- Holds the pool of disinfectant in which a robot's transducers make mist, and closes the electronics bay below.
- Datum: case centre, z = 0 at the split line, y to the rear.
- Below: housing rim, 360 x 376 mm, at z = -2.5, with screw posts at (±122, ±120).
- Above: 16 L tank, 200 N, underside at z = 3.5, sealed by 5 mm foam squeezed to 3.5. M6 bolts at (±119, 0). Its legs reach z = -58.
- Round the tank: its shell, 360 x 376 mm outside with a 3 mm wall, lower edge at z = 0.5. Its upright corners, like the housing's, are bevelled by 20 mm.
- Eight transducers from below on a 46 mm radius: 27.8 mm bodies, O-rings 24 x 2.5, screws 18 mm either side. Liquid over them: 35 mm.
- Fan from below at (0, 105), 50 mm hole square. The tank's hood above it ends at z = 34.
- Float pivot (-60, -92, -51), in a clevis whose foot lies at z = -66, with screws at (-40, -103) and (-40, -81). M8 level switch (80, -92), M8 lamp (0, -169).
- Overflow and drain hoses, 8 mm bore, to a sleeve at (-104, 81).
- 1,000 a year.

So many seats, nozzles and bosses in one watertight piece mean injection moulding. PP stands the disinfectant. Walls are 2.5 mm, and everything draws up or down.

The well is 200 x 196 mm with its floor at z = -80, which clears the tank's legs. Each transducer seals in the bore of a 28 mm sleeve. The 2.5 mm ring has 2 mm of room there, 20 percent of squeeze, even if the floor warps. Its screws end in blind bosses.

The fan's air rises through a tube that ends at z = 18, under the hood. An overflow standpipe ends at z = -27, so surplus liquid leaves 45 mm below that rim. Both hose nozzles sit in a bay of the well, close to the sleeve.

A 3.5 mm bead carries the tank and sets the foam's squeeze, however full the tank is. The bolt bosses are blind, so nothing leaks past them into the electronics.

The model, in build123d:

```python
"""Basin. Closes the dry bay. The well holds 35 mm of liquid over the discs; the blower feeds it through the duct behind.
If the feed valve weeps, the standpipe in the well's bay drains the liquid to the ground under the robot; its top is 45 below the rim of the blower's riser."""

import math
from build123d import *

SLEEVE_AT = (-104, 126)
HOSE_BORE = 8
HOSE_OFFSET = 9
NOZZLE_D, NOZZLE_BORE, NOZZLE_L = HOSE_BORE + 1.2, 6.4, 16
ATOMIZER_Y = 45
CASE_W, CASE_L, BEVEL = 180, 188, 20  # half sizes, and the bevel of the edges
WALL, DRAFT = 3, 0.6  # wall of the tank's shell, and the draft in degrees of standpipe, nozzles, sprue and bolt bosses
TOWERS = [(s * 122, t * 120) for s in (-1, 1) for t in (-1, 1)]
BASIN_T, WELL_W, WELL_FRONT, WELL_REAR, WELL_Z = 2.5, 100, -128, 68, -80
DUCT_W = 45
DUCT_REAR = 141
DUCT_Z = -28
FAN_Y = 105
RISER_TOP = 18
FAN_SCREWS = [(s * 25, FAN_Y + t * 25) for s in (-1, 1) for t in (-1, 1)]
DISC_RING, DISC_TURNS = 46, [22.5 + 45 * k for k in range(8)]  # all eight discs lie under the mist chamber
DISC_EAR = 18
DISC_BOSS = 8
DISC_SEAT = 28
DISCS = [tuple(Vector(0, DISC_RING).rotate(Axis.Z, turn))[:2] for turn in DISC_TURNS]
DISC_SCREWS = [tuple(Vector(0, DISC_RING + t * DISC_EAR).rotate(Axis.Z, turn))[:2] for turn in DISC_TURNS for t in (-1, 1)]
VALVE_X = -72
VALVE_Y = -92
VALVE_ARM = 12
PIVOT_Z = -51
PIVOT_X = VALVE_X + VALVE_ARM
CLEVIS_DROP, CLEVIS_SCREWS = 15, [(20, -11), (20, 11)]
LEVEL_AT, LAMP_AT = (80, VALVE_Y), (0, -169)
SUMP_X, SUMP_REAR, NOZZLE_X, OVERFLOW_Z = -68, 106, -84, -27  # a bay of the well brings both nozzles to the sleeve
DRAIN_AT, OVERFLOW_AT = ((NOZZLE_X, SLEEVE_AT[1] - ATOMIZER_Y + t * HOSE_OFFSET) for t in (-1, 1))
TANK_Z = 3.5
TIES = [(-119, 0), (119, 0)]
TIE_BOSS_H = 58
GASKET_INSIDE = (WELL_W + 4, 144, 10)
CUT = Mode.SUBTRACT


def level(z):
    return Plane.XY.offset(z)


def block(xs, ys, zs, mode=Mode.ADD):
    with Locations((sum(xs) / 2, sum(ys) / 2, sum(zs) / 2)):
        Box(abs(xs[1] - xs[0]), abs(ys[1] - ys[0]), abs(zs[1] - zs[0]), mode=mode)


def raise_up(sketch, plane, amount, taper, mode):
    """Extrudes along the plane's normal, or against it; a positive taper narrows on the way."""
    for face in sketch.faces():
        way = plane.z_dir * math.copysign(1, amount)
        extrude(face if face.normal_at().dot(way) > 0 else -face, abs(amount), taper=taper, mode=mode)


def pad(plane, us, vs, amount, radius=0, taper=0, mode=Mode.ADD):
    """A rectangle from us[0] to us[1] and vs[0] to vs[1], with round corners, extruded."""
    with BuildSketch(plane) as outline:
        with Locations((sum(us) / 2, sum(vs) / 2)):
            if radius:
                RectangleRounded(us[1] - us[0], vs[1] - vs[0], radius)
            else:
                Rectangle(us[1] - us[0], vs[1] - vs[0])
    raise_up(outline.sketch, plane, amount, taper, mode)


def prism(plane, corners, amount, radius=0, taper=0, mode=Mode.ADD):
    with BuildSketch(plane) as outline:
        Polygon(*corners, align=None)
        if radius:
            fillet(outline.vertices(), radius)
    raise_up(outline.sketch, plane, amount, taper, mode)


def rounds(plane, spots, d, amount, taper=0, mode=Mode.ADD):
    """Bosses or pins of diameter d on the plane; a positive taper narrows them on their way."""
    way, far = plane.z_dir * math.copysign(1, amount), d / 2 - abs(amount) * math.tan(math.radians(taper))
    with Locations(*[Plane(plane.from_local_coords(spot), z_dir=way).location for spot in spots]):
        if taper:
            Cone(d / 2, far, abs(amount), align=(Align.CENTER, Align.CENTER, Align.MIN), mode=mode)
        else:
            Cylinder(d / 2, abs(amount), align=(Align.CENTER, Align.CENTER, Align.MIN), mode=mode)


def holes(plane, spots, d, amount, taper=0):
    rounds(plane, spots, d, amount, taper, CUT)


MIDDLE = [(0, 0)]


def both(size, middle=0):
    return (middle - size, middle + size)


def shifted(spots, dx=0, dy=0):
    return [(x + dx, y + dy) for x, y in spots]


def case_outline(inset):
    x, y, c = CASE_W - inset, CASE_L - inset, BEVEL - inset * (2 - math.sqrt(2))
    return [(x, c - y), (x, y - c), (x - c, y), (c - x, y), (-x, y - c), (-x, c - y), (c - x, -y), (x - c, -y)]


floor, under = level(WELL_Z), level(WELL_Z - BASIN_T)
clevis = shifted(CLEVIS_SCREWS, PIVOT_X, VALVE_Y)
with BuildPart() as basin:
    prism(level(0), case_outline(WALL + 0.6), 6, taper=3)  # lip that locates the tank shell
    prism(level(0), case_outline(WALL + 2.6), 6, taper=-1, mode=CUT)
    for y in (-80, 80):  # gaps in it let a spill out
        block(both(CASE_W), both(5, y), (0, 6), CUT)
    prism(level(-BASIN_T), case_outline(1), BASIN_T, taper=1)
    for grow, mode in ((BASIN_T, Mode.ADD), (0, CUT)):
        pad(level(0), both(WELL_W + grow), (WELL_FRONT - grow, WELL_REAR + grow), WELL_Z - grow, radius=12 + grow, taper=1, mode=mode)
        pad(level(0), (-WELL_W - grow, SUMP_X + grow), (WELL_REAR - 40, SUMP_REAR + grow), WELL_Z - grow, radius=12 + grow, taper=1, mode=mode)
        pad(level(0), both(DUCT_W + grow), (WELL_REAR - 20, DUCT_REAR + grow), DUCT_Z - grow, radius=6 + grow, taper=1, mode=mode)
    x, y, r = GASKET_INSIDE
    pad(level(0), both(x), both(y), TANK_Z, radius=r, taper=3)  # this bead carries the tank's floor and sets the gasket's squeeze
    pad(level(0), both(x - 1.8), both(y - 1.8), TANK_Z, radius=r - 1.8, taper=-3, mode=CUT)
    # Blower: its riser ends under the tank's hood, out of reach of the well's surge
    rounds(level(DUCT_Z), [(0, FAN_Y)], 60, RISER_TOP - DUCT_Z, taper=1)
    holes(level(DUCT_Z - BASIN_T), [(0, FAN_Y)], 56, RISER_TOP - DUCT_Z + BASIN_T, taper=1)
    rounds(level(DUCT_Z), FAN_SCREWS, 7, 9, taper=1)
    holes(level(DUCT_Z - BASIN_T), FAN_SCREWS, 2.9, 9.5, taper=0.5)
    # Transducers: each O-ring seals in the bore of a sleeve, whatever the floor does, and the screws end in blind bosses
    holes(floor, DISCS, 17, -BASIN_T, taper=3)
    rounds(under, DISCS, DISC_SEAT + 4.6, 1 - DISC_BOSS, taper=1)
    holes(under, DISCS, DISC_SEAT, 1 - DISC_BOSS)
    holes(under.offset(1 - DISC_BOSS), DISCS, DISC_SEAT + 1, 1.3, taper=21)
    rounds(under, DISC_SCREWS, 6.5, -DISC_BOSS, taper=1)
    rounds(under, MIDDLE, 5.5, -NOZZLE_L, taper=DRAFT)  # the sprue is cut off here
    holes(under.offset(-DISC_BOSS), DISC_SCREWS, 2.4, DISC_BOSS + 0.5, taper=0.5)
    rounds(floor, clevis, 7, PIVOT_Z - CLEVIS_DROP - WELL_Z, taper=1)
    holes(level(PIVOT_Z - CLEVIS_DROP), clevis, 2.4, -13, taper=0.5)
    holes(floor, [LEVEL_AT], 8.3, -BASIN_T)
    # Standpipe, drain, and the nozzles for their hoses
    rounds(floor, [OVERFLOW_AT], 12, OVERFLOW_Z - WELL_Z, taper=DRAFT)
    rounds(under, [OVERFLOW_AT, DRAIN_AT], NOZZLE_D + 0.3, -NOZZLE_L, taper=DRAFT)
    holes(under.offset(-NOZZLE_L), [OVERFLOW_AT], NOZZLE_BORE, OVERFLOW_Z - WELL_Z + BASIN_T + NOZZLE_L, taper=-DRAFT)
    holes(under.offset(-NOZZLE_L), [DRAIN_AT], NOZZLE_BORE, BASIN_T + NOZZLE_L, taper=-DRAFT)
    # Blind bosses that guide the tank and take its two bolts, and kerbs that keep a spill from the screw holes
    rounds(level(0), TIES, 14, TIE_BOSS_H, taper=DRAFT)
    holes(level(TIE_BOSS_H), TIES, 7, -13)
    holes(level(-BASIN_T), TIES, 9, TIE_BOSS_H - 13, taper=1)
    rounds(level(0), TOWERS, 12, 3, taper=3)
    holes(level(0), TOWERS, 8.6, 3, taper=-3)
    holes(level(0), TOWERS, 5, -BASIN_T)
    holes(level(0), [LAMP_AT], 8.3, -BASIN_T)

result = basin.part
```
